For a brass desk telescope, 300 a year, design the main tube between the objective's housing and the focuser. Measure from its front end.

Both neighbours screw over the tube's ends with 45 mm threads of 0.5 mm pitch, 7 mm deep. Their shoulders must end up 248 mm apart, and the optics depend on this length. A saddle with a 45 mm cradle sits underneath. Its two M3 screws come through the tube's wall at 138 and 176 mm into a loose strip inside. A light baffle will be turned to suit your bore, which must be at least 42 mm.

The tube may be pushed down with 30 N above the saddle. Keep it under 350 g, since it sits high on a light stand. The outside is on show; the inside must not reflect light into the image.

Mass settles the wall. In C330 brass a 45 mm tube with a 1 mm wall has a section of 138 mm², and over 248 mm it weighs 291 g. A 2 mm wall would weigh about 570 g. The 43 mm bore leaves the light path clear.

The piece is tube cut to length, faced and threaded on the lathe. A 0.5 mm pitch cuts only about 0.3 mm deep, so some 0.7 mm of wall remains under the thread. Each thread runs 8 mm, 1 mm more than the neighbours' depth, so the tube's ends can reach their shoulders. The ends have 0.3 mm chamfers.

Two 3.4 mm holes, drilled through the lower wall only, let the M3 screws pass into the strip. Saddle and strip then clamp the thin wall between them, and the wall needs no thread of its own. The outside is polished and the bore painted matt black.

The part in FreeCAD (millimetres):

```python
"""Barrel, with its front end at z = 0 and its underside toward +Y."""

import FreeCAD as App
import Part
from FreeCAD import Vector

BARREL_D, BARREL_BORE, BARREL_L, BARREL_AT = 45, 43, 248, -157  # BARREL_AT: the front end, from midway between the saddle's screws
SADDLE_SCREWS = [-19, 19]
SADDLE_HOLE = 3.4

saddle_holes = [
    Part.makeCylinder(SADDLE_HOLE / 2, BARREL_D, Vector(0, 0, y - BARREL_AT), Vector(0, 1, 0))
    for y in SADDLE_SCREWS
]

barrel = Part.makeCylinder(BARREL_D / 2, BARREL_L)
rims = [e for e in barrel.Edges if isinstance(e.Curve, Part.Circle)]
barrel = barrel.makeChamfer(0.3, rims)
barrel = barrel.cut(Part.makeCylinder(BARREL_BORE / 2, BARREL_L))
barrel = barrel.cut(saddle_holes)

result = barrel
Part.show(result)
```
